Open at the toes, this left foot shell of a powered ankle brace bears a 100 kg wearer's foot, 260 mm long and 98 wide at the ball, its underside 88 mm below the ankle axis on a 3 mm insole, and an air muscle's 1,650 N upward pull on a pin 85 mm behind that axis and 38 below. From the same axis, two hinge tongues, 4.5 mm thick and 18 in radius, lie 45.5 to 50 mm either side of the middle on 8 mm pivots, whose 12.1 mm nuts are pressed into the shell from inside, and swing from 15° toes up to 25° toes down; the muscle's fork seats 60 behind and 40 below on two 9.1 mm nuts 18 apart, and a front fork for 250 N seats 130 ahead and 17.5 below, tilted 22.5° forward, on two more 45 apart. Instep and forefoot straps, 25 mm wide, and a 41 × 31 mm board on the outer heel wall are fixed to it, and a 4 mm cable is clipped to its outer side, 13 behind the axis, 19 below it and 58 out from the middle; six a year, for treadmills indoors.

Heavy anchors and a flexible roof in one piece, six times a year, point to sintered PA12. The heel wall is 12 mm thick, because the fork pries on it with 1,650 N × 25 mm = 41 N·m. The footplate is 4 mm.

Each tongue swings in a slot between an outer dome and a 5.4 mm inner cheek, so its pivot is held on both sides. The slot's mouth is flared to lead the tongue in.

The ankle's torque reaches the ball of the foot through the side walls just ahead of the domes, where the rim is lowest. A flat inside each wall thickens it there to about 3.5 to 6 mm, and the rim's low corners are R30 so that they make no notch.

The roof is a 2 mm flap that lifts to let the foot in. It laps a tongue of the inner wall and can be drawn 8 mm tighter. Seven staggered rows of slots let the plate roll with the toes.

CAD program (CadQuery, mm):

```python
"""Left foot shell."""

import math
import cadquery as cq

LEFT, RIGHT = -1, 1  # the sign of y on a leg's outer side
SIDES = (LEFT, RIGHT)
TOES_DOWN = 25
FOOT_WALL = 4
FOOT_ROWS = [  # z, toe x, ball x, ball half width, heel half width, heel x, big toe's y, arch waist, wall along x at the toe, wall at the ball
    (-100, -219, -150, 46, 31, 50, 13, 16, 4, 4), (-92, -225, -150, 52, 38, 57, 13, 16, 4, 4), (-80, -227, -146, 55, 42, 60, 12, 11, 3.5, 3.2),
    (-62, -214, -122, 53, 44, 60.5, 7, 3, 3.3, 2.3), (-48, -194, -95, 51.5, 45, 60, 2, 0, 4, 2), (-35, -168, -68, 50.5, 45, 59, 0, 0, 4.8, 2),
    (-20, -133, -42, 50, 45, 57.5, 0, 0, 5.2, 2.2), (-5, -96, -22, 48, 45, 54.5, 0, 0, 5.4, 2.4), (8, -64, -10, 46, 44, 50.5, 0, 0, 5.4, 2.4)]
HEEL_LENGTH, HEEL_WALL = 46, 12  # the heel fork pries on this wall
THROAT, THROAT_SIZE, THROAT_SPREAD = (-60, 45.5, -20), (120, 80), 4  # x, y, z of the flat's middle; length and height; its angle both ways
FOOT_TOP = [(-99, 20), (-95, -9), (-57, -21), (-33, -19), (-15, -4), (37, -3), (41, 3), (70, 2)]
RIM_R, THROAT_R = 4, 30  # of its corners; the two at the throat's bottom are wide, so that they make no notch
TOE_OPENING = [(-170, -15), (-163, -55), (-162, -85), (-172, -89), (-205, -86), (-240, -76)]
FLAP_TAKE_UP, FLAP_LAP, FLAP_ROOT, FLAP_TONGUE = 8, 10, 4, (1.3, 2)  # the tongue's faces lie so many walls deep
FLEX_X, FLEX_ROWS, FLEX_PITCH, FLEX_SLOT_W, FLEX_BRIDGE, FLEX_SPAN, FLEX_Y = -172, 7, 4, 1.2, 10, 70, 3
FOOTPLATE_Z = -95
TOE_SPRING, HEEL_RISE = (-170, 200), (20, 85)  # x where the footplate leaves the flat, radius
HINGE_Y = 45.5  # the cheeks stand 79 apart, for ankle bones 70 across
TONGUE_R, TONGUE_T = 18, 4.5
BOSS_R, BOSS_RIM, BOSS_TOP, BOSS_FLAT_R, BLEND_R, BLEND_DEPTH = 25, 8, 12, 6, 38, 24
CHEEK_T = 5.4
CHEEK_BEVEL = 3
SLOT_PLAY = 0.4
SLOT_FLARE = 1.5
JOURNAL_D = 8
PIVOT_SEAT_D = 12
PIVOT_FLANGE_D = 19
PIVOT_SEAT = 3.7
NUT_SEAT_D = 9
NUT_FLANGE_D = 15
BOSS_FACE = TONGUE_T + SLOT_PLAY
EDGE = 0.3  # lead-in chamfers
FORK_W = 16
ANCHOR_FORK = dict(ends=(-17, 17), screws=(-12, 6))
FOREFOOT_FORK = dict(screws=(-22.5, 22.5))
SEAT_WALL, ANCHOR_SEAT = 5, 9.5  # the wall under the nuts of the front fork, and of the heel fork, which bears the muscle
PAD_DEPTH = 7
ROOF_BLOCK = (64, 20)
HEEL_SEAT = (60, -40, 4)
FOREFOOT_SEAT = (-130, -17.5, 112.5)
STRAP_T = 2
FOOT_STRAP_W = 25
RIVET_D, RIVET_CAP_D, RIVET_CAP_H, RIVET_WALL = 3, 8, 0.8, 4
INSTEP_START, INSTEP_SLOPE = (-27, 51, -45), 45  # x, y, z of the riveted end
LOOP_INSIDE = 27
FOREFOOT_START, FOREFOOT_SLOPE = (-106, 54, -83), 22
FOREFOOT_ARCH, BAR_RUN = [(22, 50, -40), (4, 22, -30)], 11
BAR_SIZE, BAR_POST = (9, 4), 4  # the forefoot strap is doubled round a bar on the flap
RIVET_FROM_END = 8
CARRIER_L = 41
CARRIER_W = 31
BOARD_T = 1.6
CORNER_HOLES = (36.5, 26.5)
PEG_D = 1.6
FOOT_BOARD = (21, 46.5, -41.5)
INSERT_D = 5
LINK_D = 4
LINK_WAY = [(-12, -63, 11), (2, -62, -6), (13, -58, -19), (24, -57, -32)]
FOOT_LINK_CLIP = -2
CLIP_WALL, CLIP_W, CLIP_GRIP, CLIP_MOUTH, CLIP_ROOT = 1.4, 6, 0.2, 0.75, 2.5  # the mouth as a share of the cable


def pos(x, y, z):
    """A shift."""
    return cq.Location((x, y, z))


def rot(x=0, y=0, z=0):
    """Turns about x, then the new y, then the new z."""
    return (cq.Location((0, 0, 0), (1, 0, 0), x) * cq.Location((0, 0, 0), (0, 1, 0), y)
            * cq.Location((0, 0, 0), (0, 0, 1), z))


def placed(part, *places):
    """Copies of a part at the given locations."""
    return cq.Workplane().newObject([part.val().moved(place) for place in places])


def row_at(rows, z):
    """The row at a height, on curves through the given ones that never overshoot."""
    rates = [[(v - u) / (b[0] - a[0]) for u, v in zip(a, b)] for a, b in zip(rows, rows[1:])]
    slopes = [rates[0], *([2 * p * q / (p + q) if p * q > 0 else 0 for p, q in zip(a, b)] for a, b in zip(rates, rates[1:])), rates[-1]]
    k = min(sum(r[0] <= z for r in rows) - 1, len(rows) - 2)
    h = rows[k + 1][0] - rows[k][0]
    t = (z - rows[k][0]) / h
    return [(1 + 2 * t) * (1 - t) ** 2 * a + t * (1 - t) ** 2 * h * p + t * t * (3 - 2 * t) * b + t * t * (t - 1) * h * q
            for a, b, p, q in zip(rows[k], rows[k + 1], slopes[k], slopes[k + 1])]


def eased(rows, count):
    """Rows at even steps of height, from the first to the last."""
    low, high = rows[0][0], rows[-1][0]
    return [row_at(rows, low + (high - low) * i / (count - 1)) for i in range(count)]


def quarter(start, corner, end):
    """A quarter of an ellipse."""
    start, corner, end = cq.Vector(*start), cq.Vector(*corner), cq.Vector(*end)
    a, b = corner - end, corner - start
    centre = start - a
    stretch = cq.Matrix([[a.x, b.x, 0, centre.x], [a.y, b.y, 0, centre.y], [0, 0, 1, centre.z]])
    return cq.Edge.makeCircle(1, angle1=0, angle2=90).transformGeometry(stretch)


def footprint(z, toe, ball, ball_w, heel_w, heel, big_toe, waist, heel_length=HEEL_LENGTH):
    """A left foot's outline at one height."""
    seat = heel - heel_length
    along = [seat + (ball - seat) * k / 4 for k in range(5)]
    flank = lambda sign, pull: [cq.Vector(x, sign * w, z) for x, w in zip(along, (heel_w, heel_w, (heel_w + ball_w) / 2 - pull, ball_w, ball_w))]
    return cq.Wire.assembleEdges([
        quarter((heel, 0, z), (heel, heel_w, z), (seat, heel_w, z)), cq.Edge.makeBezier(flank(1, waist)),
        quarter((ball, ball_w, z), (toe, ball_w, z), (toe, big_toe, z)), quarter((toe, big_toe, z), (toe, -ball_w, z), (ball, -ball_w, z)),
        cq.Edge.makeBezier(flank(-1, 0)[::-1]), quarter((seat, -heel_w, z), (heel, -heel_w, z), (heel, 0, z))])


def trim(points, to_z, radii):
    """Seen from the side: all that lies between a line with rounded corners and the height to_z."""
    area = cq.Workplane("XZ").moveTo(points[0][0], to_z).lineTo(*points[0])
    for before, corner, after, radius in zip(points, points[1:], points[2:], radii):
        corner = cq.Vector(*corner)
        back, ahead = (cq.Vector(*before) - corner).normalized(), (cq.Vector(*after) - corner).normalized()
        reach = radius / math.tan(back.getAngle(ahead) / 2)
        start, end = corner + back * reach, corner + ahead * reach
        area = area.lineTo(start.x, start.y).tangentArcPoint((end.x, end.y), relative=False)
    return area.lineTo(*points[-1]).lineTo(points[-1][0], to_z).close().extrude(80, both=True)


def rocker(low, high):
    """Seen from the side: the layer between two heights over the footplate's underside, turned up at toe and heel."""
    def at(bend, height, angle):
        x, radius = bend
        angle = math.radians(angle)
        return x + (radius - height) * math.sin(angle), FOOTPLATE_Z + radius - (radius - height) * math.cos(angle)
    return (
        cq.Workplane("XZ")
        .moveTo(*at(TOE_SPRING, low, -25))
        .threePointArc(at(TOE_SPRING, low, -12.5), at(TOE_SPRING, low, 0))
        .lineTo(*at(HEEL_RISE, low, 0))
        .threePointArc(at(HEEL_RISE, low, 25), at(HEEL_RISE, low, 50))
        .lineTo(*at(HEEL_RISE, high, 50))
        .threePointArc(at(HEEL_RISE, high, 25), at(HEEL_RISE, high, 0))
        .lineTo(*at(TOE_SPRING, high, 0))
        .threePointArc(at(TOE_SPRING, high, -12.5), at(TOE_SPRING, high, -25))
        .close()
        .extrude(80, both=True)
    )


def runs(steps, thick=STRAP_T):
    """The frames in the middle of a strip at the start of each straight run; the strip starts along +x with its underside on z = 0."""
    frames = [pos(0, 0, thick / 2)]
    for run, radius, angle in steps:
        mid = math.copysign(radius + thick / 2, angle)
        frames.append(frames[-1] * pos(run, 0, mid) * rot(y=-angle) * pos(0, 0, -mid))
    return frames


def turned(points):
    """A half section (radius, z) revolved about z."""
    return cq.Workplane("XZ").polyline(points).close().revolve(360, (0, 0, 0), (0, 1, 0))


def rise(way):
    """The unit vector in a leg's side view at that angle from +x."""
    return cq.Vector(math.cos(math.radians(way)), 0, math.sin(math.radians(way)))


def seat(x, z, way):
    """A fork's seat: z out of the shell, y along the pin."""
    return cq.Location(cq.Plane((x, 0, z), rise(way + 90), rise(way)))


def facing(x, y, z, side):
    """On the left or right flank of a leg: z outward, y up."""
    return cq.Location(cq.Plane((x, side * y, z), (-side, 0, 0), (0, side, 0)))


def strap_start(x, y, z, slope, side):
    """A foot strap's riveted end: it runs upward, leaning toward the toes."""
    return cq.Location(cq.Plane((x, side * y, z), rise(90 + slope), (0, side, 0)))


HEEL = seat(*HEEL_SEAT)
FOREFOOT = seat(*FOREFOOT_SEAT)
fork_nuts = lambda place, fork, wall: [place * pos(x, 0, -wall) for x in fork["screws"]]
HINGES = [facing(0, HINGE_Y, 0, hand) for hand in SIDES]
FOREFOOT_NUTS = fork_nuts(FOREFOOT, FOREFOOT_FORK, SEAT_WALL)
HEEL_NUTS = fork_nuts(HEEL, ANCHOR_FORK, ANCHOR_SEAT)
PIVOT_NUTS = [hinge * pos(0, 0, -PIVOT_SEAT) for hinge in HINGES]
BOARD = facing(*FOOT_BOARD, LEFT) * rot(z=180)
FOREFOOT_STRAP = strap_start(*FOREFOOT_START, FOREFOOT_SLOPE, RIGHT)
FOOT_STRAPS = [strap_start(*INSTEP_START, INSTEP_SLOPE, LEFT), FOREFOOT_STRAP, strap_start(*INSTEP_START, INSTEP_SLOPE, RIGHT)]
FLAP_EDGE = FOREFOOT_STRAP * runs(FOREFOOT_ARCH)[1]  # x across the seam, toward the flap
STRAP_BAR = FOREFOOT_STRAP * runs(FOREFOOT_ARCH)[2] * pos(BAR_RUN + (BAR_SIZE[1] - BAR_SIZE[0]) / 2, 0, (STRAP_T + BAR_SIZE[1]) / 2)
# Rivet seats on the foot shell: instep strap, forefoot strap, and the tab that holds the instep strap's loop
FOOT_RIVETS = [start * pos(RIVET_FROM_END, y * FOOT_STRAP_W / 4, 0) for start in FOOT_STRAPS for y in (-1, 1)]


def pad(length, width, radius, depth):
    """A block with rounded corners under z = 0."""
    return cq.Workplane().rect(length, width).extrude(-depth).edges("|Z").fillet(radius)


def nut_fixing(wall=SEAT_WALL, seat_d=NUT_SEAT_D, flange_d=NUT_FLANGE_D):
    """A flanged nut's hole, and the spot face that sinks its flange inside the shell"""
    hole, flange = seat_d / 2, flange_d / 2 + 0.4
    return turned([(0, wall + 1), (hole, wall + 1), (hole, EDGE), (hole + EDGE, 0), (flange, 0), (flange, -8), (0, -8)])


def rivet_fixing():
    """A rivet's hole, and the spot face that sinks its inner head"""
    hole, cap = RIVET_D / 2 + 0.2, RIVET_CAP_D / 2 + 0.4
    return turned([(0, 1), (hole, 1), (hole, -RIVET_WALL), (cap, -RIVET_WALL), (cap, -12), (0, -12)])


def board_land():
    """The flat under a carrier board, with two pegs that clock it"""
    pegs = (
        cq.Workplane()
        .pushPoints([(k * CORNER_HOLES[0] / 2, k * CORNER_HOLES[1] / 2) for k in (-1, 1)])
        .circle(PEG_D / 2)
        .extrude(BOARD_T, both=True)
    )
    return pad(CARRIER_L - 1, CARRIER_W - 1, 2, 14).union(pegs)


def cable_clip(way, k, d, outward, drop):
    """A split ring on a post, round the cable of diameter d at point k of its way"""
    heading = (cq.Vector(*way[k + 1]) - cq.Vector(*way[k - 1])).normalized()
    plane = cq.Plane(way[k], outward - heading * outward.dot(heading), heading)
    post = drop + CLIP_ROOT
    return (
        cq.Workplane(plane).circle(d / 2 + CLIP_WALL).extrude(CLIP_W / 2, both=True)
        .union(cq.Workplane(plane).center(-post / 2, 0).rect(post, d + CLIP_WALL).extrude(CLIP_W / 2, both=True))
        .cut(cq.Workplane(plane).circle((d - CLIP_GRIP) / 2).extrude(CLIP_W / 2, both=True))
        .cut(cq.Workplane(plane).center(d / 2, 0).rect(d, CLIP_MOUTH * d).extrude(CLIP_W / 2, both=True))
    )


def ankle_boss():
    """The dome that covers a hinge plate's tongue."""
    back = -SLOT_PLAY - CHEEK_T
    return (
        cq.Workplane("XZ")
        .moveTo(BOSS_FLAT_R, BOSS_TOP)
        .lineTo(0, BOSS_TOP)
        .lineTo(0, back)
        .lineTo(BOSS_R - CHEEK_BEVEL, back)
        .lineTo(BOSS_R, back + CHEEK_BEVEL)
        .lineTo(BOSS_R, BOSS_RIM)
        .radiusArc((BOSS_FLAT_R, BOSS_TOP), -2.4 * BOSS_R)
        .close()
        .revolve(360, (0, 0, 0), (0, 1, 0))
    )


def tongue_slot():
    """The room that a tongue swings in, with a flared mouth that leads it in"""
    radius, spread = TONGUE_R + 1, math.radians(TOES_DOWN + 2)
    x, y = radius * math.cos(spread), -radius * math.sin(spread)
    far_x, far_y = x + 2 * BOSS_R * math.sin(spread), y + 2 * BOSS_R * math.cos(spread)
    swing = (
        cq.Workplane()
        .moveTo(-x, y)
        .threePointArc((0, -radius), (x, y))
        .lineTo(far_x, far_y)
        .lineTo(-far_x, far_y)
        .close()
        .extrude(20, both=True)
    )
    throat, mouth = BOSS_R - 3 * SLOT_FLARE, BOSS_R + 1
    return turned([(0, -SLOT_PLAY), (throat, -SLOT_PLAY), (mouth, -SLOT_PLAY - SLOT_FLARE), (mouth, BOSS_FACE + SLOT_FLARE),
                   (throat, BOSS_FACE), (0, BOSS_FACE)]).intersect(swing)


def foot_body(walls):
    """The foot shell's outside, or what lies so many walls further in."""
    return cq.Workplane(obj=cq.Solid.makeLoft([
        footprint(z, toe + walls * toe_wall, ball, ball_w - walls * ball_wall, heel_w - walls * FOOT_WALL, heel - walls * HEEL_WALL, big_toe, waist, HEEL_LENGTH - walls * FOOT_WALL)
        for z, toe, ball, ball_w, heel_w, heel, big_toe, waist, toe_wall, ball_wall in eased(FOOT_ROWS, 19)]))


def along_seam(start, end):
    """A block along the flap's edge, between two distances from it."""
    block = cq.Workplane(origin=(start, -65, -22)).box(end - start, 130, 32, centered=False)
    return placed(block, FLAP_EDGE)


def foot_shell():
    """The left one, without its cable clip."""
    throat_flat = cq.Workplane().box(*THROAT_SIZE, 2 * FOOT_WALL, centered=(True, True, False))
    room = foot_body(1).cut(rocker(-30, FOOT_WALL))
    for hand in SIDES:  # the flats inside the throat
        room = room.cut(placed(throat_flat, facing(*THROAT, hand) * rot(-THROAT_SPREAD, -hand * THROAT_SPREAD)))

    tongue = (  # under the flap's edge
        foot_body(FLAP_TONGUE[0]).intersect(along_seam(-FLAP_TAKE_UP - 2, FLAP_LAP))
        .union(foot_body(0.5).intersect(along_seam(-FLAP_TAKE_UP - FLAP_ROOT - 0.5, -FLAP_TAKE_UP - 0.5)))
        .cut(foot_body(FLAP_TONGUE[1]))
    )

    ends = ANCHOR_FORK["ends"]
    shell = foot_body(0).cut(rocker(-30, 0))
    # the flat under the heel fork
    shell = shell.union(placed(pad(ends[1] - ends[0] + 1, FORK_W + 1, 1, SEAT_WALL), HEEL * pos(sum(ends) / 2, 0, 0)))
    # the domes' blends into the wall
    blend = turned([(0, BOSS_RIM - BLEND_DEPTH), (BLEND_R, BOSS_RIM - BLEND_DEPTH), (BOSS_R - 1, BOSS_RIM), (0, BOSS_RIM)])
    for hinge in HINGES:
        shell = shell.union(placed(blend, hinge))
    board_room = cq.Workplane().box(CARRIER_L + 1, CARRIER_W + 1, BOSS_TOP, centered=(True, True, False))
    shell = shell.cut(placed(board_room, BOARD)).union(placed(board_land(), BOARD))

    post = cq.Workplane(origin=(0, 0, BAR_SIZE[1] / 2 - 12)).box(BAR_SIZE[0] + 4, BAR_POST, 12, centered=(True, True, False))
    bar = cq.Workplane("XZ").slot2D(BAR_SIZE[0], BAR_SIZE[1] - 0.1).extrude((LOOP_INSIDE + BAR_POST) / 2, both=True)
    shell = (
        shell
        .union(placed(post, *[STRAP_BAR * pos(0, k * (LOOP_INSIDE + BAR_POST) / 2, 0) for k in (-1, 1)]))
        .union(placed(bar, STRAP_BAR))
        .cut(room)
        .cut(along_seam(-FLAP_TAKE_UP, 0))
        .union(tongue)
        .cut(trim(FOOT_TOP, 2 * BOSS_R, [RIM_R, THROAT_R, THROAT_R, RIM_R, RIM_R, RIM_R]))
        .cut(trim(TOE_OPENING, 0, [6] * 4))
    )

    # flats under the straps' rivets
    rivet_flat = cq.Workplane().slot2D(FOOT_STRAP_W, 4 * RIVET_D, 90).extrude(-RIVET_WALL - RIVET_CAP_H)
    shell = shell.union(placed(rivet_flat, *[start * pos(RIVET_FROM_END, 0, 0) for start in FOOT_STRAPS]))
    # the block under the forefoot fork
    shell = shell.union(placed(pad(*ROOF_BLOCK, 4, PAD_DEPTH), FOREFOOT))

    journal = turned([(0, 0), (JOURNAL_D / 2, 0), (JOURNAL_D / 2, BOSS_TOP - EDGE), (JOURNAL_D / 2 + EDGE + 1, BOSS_TOP + 1), (0, BOSS_TOP + 1)])
    shell = (
        shell
        .union(placed(ankle_boss(), *HINGES))
        .cut(placed(tongue_slot(), *HINGES))
        .cut(placed(journal, *HINGES))
        .cut(placed(nut_fixing(PIVOT_SEAT, PIVOT_SEAT_D, PIVOT_FLANGE_D), *PIVOT_NUTS))
    )

    # the toe plate's slots: in turn two that run out at the edges, and one between them
    slots = []
    for k in range(FLEX_ROWS):
        middles = [0] if k % 2 else [side * (FLEX_BRIDGE + FLEX_SPAN) / 2 for side in SIDES]
        slots += [(FLEX_X - k * FLEX_PITCH, FLEX_Y + y) for y in middles]
    flex = (
        cq.Workplane(origin=(0, 0, FOOTPLATE_Z - 1))
        .pushPoints(slots)
        .slot2D(FLEX_SPAN, FLEX_SLOT_W, 90)
        .extrude(4 * FOOT_WALL)
    )
    return (
        shell
        .cut(flex)
        .cut(placed(nut_fixing(ANCHOR_SEAT), *HEEL_NUTS))
        .cut(placed(nut_fixing(), *FOREFOOT_NUTS))
        .cut(placed(rivet_fixing(), *FOOT_RIVETS))
        .cut(placed(cq.Workplane().circle(INSERT_D / 2).extrude(10, both=True), BOARD))
    )


clip = cable_clip(LINK_WAY, FOOT_LINK_CLIP, LINK_D, cq.Vector(0, LEFT, 0), abs(LINK_WAY[FOOT_LINK_CLIP][1]) - HINGE_Y - BOSS_RIM)

result = foot_shell().union(clip)
```
